A water-cooled shaft turns and carries a crucible in a vacuum furnace, with about 700 kg on it, 120 N m, up to 15 rpm and a magnetic field around it. It stands on the top face of a rotary feedthrough's sleeve, 130 mm across with a bore of 100 that reaches 230 down; below, a pulley with the same bore sits 251 to 321 under that face, with an M10 set screw at 309, and a water union enters from the foot at 325 with M48 x 1.5, 25 long, and an inner pipe of 22 that ends 910 above the face. Also at 910 stands a graphite rod, 130 across, with a conical bore from 90.1 to 73.1, 85 deep; an insulating sleeve with a bore of 101 covers the 398 below it, bellows and base plate leave 150, and 30 are needed a year.

Water inside, vacuum outside and a magnetic field around it call for a stainless steel that is not magnetic. The shaft is turned from 316L bar and is 1,315 long.

From the foot up it is 100 across, for pulley and feedthrough. A collar of 120 then bears on the sleeve's face. The 120 runs on for 510 and ends in a shoulder that carries the insulating sleeve.

Steel on steel alone doesn't seal the shaft in the feedthrough's sleeve: air from below gets past the collar into the vacuum. So the collar's underside has a groove from 104 to 112 across, 2.3 deep, for an FKM O-ring 105 x 3. Vacuum grease holds the ring up while the shaft is lowered. The groove leaves 2,100 mm² of steel to bear the 7,000 N, at 3.3 MPa.

At the top another shoulder, 5 wide, carries the graphite rod. The cone above it goes from 90 to 74 over 80, with 0.05 of play, so it centres the rod without wedging. A tight cone could split graphite.

With that play, friction on the shoulder is not enough to turn the rod: 0.15 x 7,000 N x 47.5 mm is 50 N m, and 120 are asked. So the cone's end has two holes of 16, 20 deep and 50 apart, for 316L pins that slide in by hand and stand 20 proud. Each pin passes 2,400 N, and 20 of steel stay between the holes and the water. The pins cross the gap of 5 over the cone and go 15 into the rod: its designer is asked for two holes of 17, 16 deep and 50 apart, in the floor of the rod's bore.

The gun-drilled bore of 40 ends 40 above the pipe's mouth, inside the cone. Water turns there and falls through a gap of 9 round the pipe. Near the foot, a flat 3 deep seats the pulley's set screw.

The part in CadQuery (millimetres):

```python
"""Crucible shaft. Water cooled through its bore. Its collar stands on the feedthrough's sleeve; its cone takes the graphite rod.

z = 0 is the shaft's foot, 325 under the sleeve's top face. The levels below are heights in the furnace.
"""

import cadquery as cq

SHELF_Z = 4650
SHELF_T = 40
SHELF_TOP = SHELF_Z + SHELF_T
SEAL_H = 200
SHAFT_D = 100
SHAFT_TOP = 5800
BELT_Z = 4595
SHAFT_SLEEVE_L = 400

top, collar = SHAFT_TOP - BELT_Z + 30, SHELF_TOP + SEAL_H - BELT_Z + 30

shaft = (
    cq.Workplane("XZ")
    .polyline([
        (24, 0), (SHAFT_D / 2 - 2, 0), (SHAFT_D / 2, 4), (SHAFT_D / 2, collar),
        (52, collar), (52, collar + 2.3), (56, collar + 2.3), (56, collar),  # groove for the O-ring 105 x 3
        (60, collar),
        (60, top - SHAFT_SLEEVE_L), (SHAFT_D / 2, top - SHAFT_SLEEVE_L),
        (SHAFT_D / 2, top), (45, top), (37, top + 80), (0, top + 80), (0, top + 40),
        (20, top + 40), (20, 30), (24, 30),
    ])
    .close()
    .revolve(360, (0, 0, 0), (0, 1, 0))
)

flat = (
    cq.Workplane("XY", origin=(SHAFT_D / 2 - 3, 0, 8))
    .box(SHAFT_D / 2 + 3, 60, 16, centered=(False, True, False))
)

# For the two pins that turn the graphite rod
pin_holes = (
    cq.Workplane("XY", origin=(0, 0, top + 60))
    .pushPoints([(-25, 0), (25, 0)])
    .circle(8)
    .extrude(20)
)

result = shaft.cut(flat).cut(pin_holes)
```
